We need a cover ring that keeps two wheel bearings in the hub of a suspension arm. Number a year: 800, as each robot has two hubs.

From the axle's centre, on the arm's inner face:
- The bearings (35 mm outside) and the spacer between them fill a 35 mm bore exactly flush with the face. A lip holds them at the far end.
- The outer ring's face is solid from about 30 to 35 mm in diameter.
- A washer 22 mm across and 3 mm thick turns with the axle in the middle.
- Three M3 threads, 9 mm deep, lie on a 42.6 mm circle, evenly spaced.
- The hub's face is about 50 mm across.

A robot shoved sideways pushes the bearings against your ring with up to 500 N. Disinfectant gets splashed about here.

Only the outer ring may be touched, and the axle's washer must turn free. A bore of 31 mm does both: it leaves a 2 mm wide seat on the bearing's outer ring and 4.5 mm round the washer.

The outside is 50 mm, as wide as the hub. That leaves metal round the screw heads, which reach 24 mm from the centre. Three holes of 3.4 mm take the M3 screws. They share 500 N, so 167 N each. But the bearing pushes inside their circle, so the ring also pries on its rim. The rim is 8.5 mm from the seat's middle and 3.7 mm from the screws, which makes it up to about 380 N each, still little for M3.

The ring is 3 mm thick. Its longest span is the 37 mm from screw to screw. Taken as a straight bar 9.5 mm wide with 167 N spread along it, that bends by about 0.03 mm at 54 MPa, a quarter of 304's yield, so it is stiff enough. A 10 mm screw then has 7 mm in the arm's thread.

Being flat, it is laser-cut from stainless 304 in one pass and tumbled, so no burr holds it off the bearing. It needs no coating against the splashes.

CAD program (build123d, mm):

```python
"""Hub retainer."""

import math
from build123d import *

CLEAR = {3: 3.4, 4: 4.5, 5: 5.5, 6: 6.6}
DOME_TOP = 1363.5
HUB_LIP_D = 31
HUB_SCREW_R = 21.3
RETAINER_D = 50
RETAINER_T = 3


def polar(radius, angle, z=0):
    return (radius * math.cos(math.radians(angle)), radius * math.sin(math.radians(angle)), z)


def circle(radius, count, start=0, x=0, y=0):
    return [(x + p[0], y + p[1]) for p in (polar(radius, start + 360 * k / count) for k in range(count))]


def round_bar(d, start, end, mode=Mode.ADD):
    with Locations((0, 0, (start + end) / 2)):
        Cylinder(d / 2, abs(end - start), mode=mode)


def drill(d, places, depth=None):
    with Locations(*places):
        Hole(d / 2, depth or 2 * DOME_TOP)


with BuildPart() as ring:
    round_bar(RETAINER_D, 0, RETAINER_T)
    drill(HUB_LIP_D, [(0, 0)])
    drill(CLEAR[3], circle(HUB_SCREW_R, 3))

result = ring.part
```
